A hoist's chain runs down out of a bay that is open below; its side must be closed in use and opened for oiling and inspection, and this part closes it beside the motor. Measured back from the chain line and up from the motor axis, the housing's flat end face runs from 14 to 95 mm and from -82 to 70 mm. Its lower edge rises at 4 degrees in front of the 30 mm mark. Three M4 threads lie at (80.5, 43.5), (80.5, -55.5) and (39, 56.5). The motor's flange ends at 13 mm and must come off without disturbing this part. It carries no load but knocks, indoors in oil mist. We need 2,000 a year.

A flat plate is enough, because the housing's face is flat and nothing presses on it. It is laser-cut from 2 mm 5052 aluminium and powder-coated; at 2,000 a year a flat blank needs no tool of its own. It weighs about 65 g.

The outline follows the housing from 15 to 94.5 mm, which leaves 2 mm to the motor's flange, so either comes off alone. The lower front corner follows the 4 degree rise, and the free corners have a 2 mm radius. Three 4.5 mm holes take M4 screws with room for the casting's tolerance. There is no seal: the part is a guard, and the bay is open below for the chain anyway.

The part in build123d (millimetres):

```python
"""Service cover."""

import math
from build123d import *

CLEARANCE = {3: 3.4, 4: 4.5, 5: 5.5, 6: 6.6}


def slope(angle):
    return math.tan(math.radians(angle))


STEP_Y = 14
REAR = 95
TOP = 70
FLOOR = -82
KNEE_Y = 30
FLOOR_RISE = 4


def underside(y, wall=0):
    return FLOOR + wall + max(KNEE_Y - y, 0) * slope(FLOOR_RISE)


SERVICE_SCREWS = [(80.5, 43.5), (80.5, -55.5), (39, 56.5)]
SERVICE_T = 2


def corner_arc(before, corner, after):
    """Start, middle and end of the arc that rounds a corner (u, v, radius)."""
    at = Vector(corner[:2])
    if not corner[2]:
        return at, None, at
    a, b = (Vector(before[:2]) - at).normalized(), (Vector(after[:2]) - at).normalized()
    half = math.acos(a.dot(b)) / 2
    reach = corner[2] / math.tan(half)
    return at + a * reach, at + (a + b).normalized() * (corner[2] / math.sin(half) - corner[2]), at + b * reach


def neighbours(corners):
    """Each corner between the one before and the one after, counter-clockwise."""
    if sum(a[0] * b[1] - a[1] * b[0] for a, b in zip(corners, corners[1:] + corners[:1])) < 0:
        corners = corners[::-1]
    return zip(corners[-1:] + corners[:-1], corners, corners[1:] + corners[:1])


def outline(corners):
    """A face through corners (u, v, radius)."""
    arcs = [corner_arc(*three) for three in neighbours(corners)]
    edges = []
    for (start, middle, end), following in zip(arcs, arcs[1:] + arcs[:1]):
        if middle is not None:
            edges.append(Edge.make_three_point_arc(start, middle, end))
        edges.append(Edge.make_line(end, following[0]))
    return Face(Wire(edges))


with BuildPart() as cover:
    with BuildSketch():
        add(outline([(STEP_Y + 1, underside(STEP_Y + 1), 2), (KNEE_Y, FLOOR, 0), (REAR - 0.5, FLOOR, 2), (REAR - 0.5, TOP, 2), (STEP_Y + 1, TOP, 2)]))
        with Locations(*SERVICE_SCREWS):
            Circle(CLEARANCE[4] / 2, mode=Mode.SUBTRACT)
    extrude(amount=SERVICE_T)

result = cover.part
```
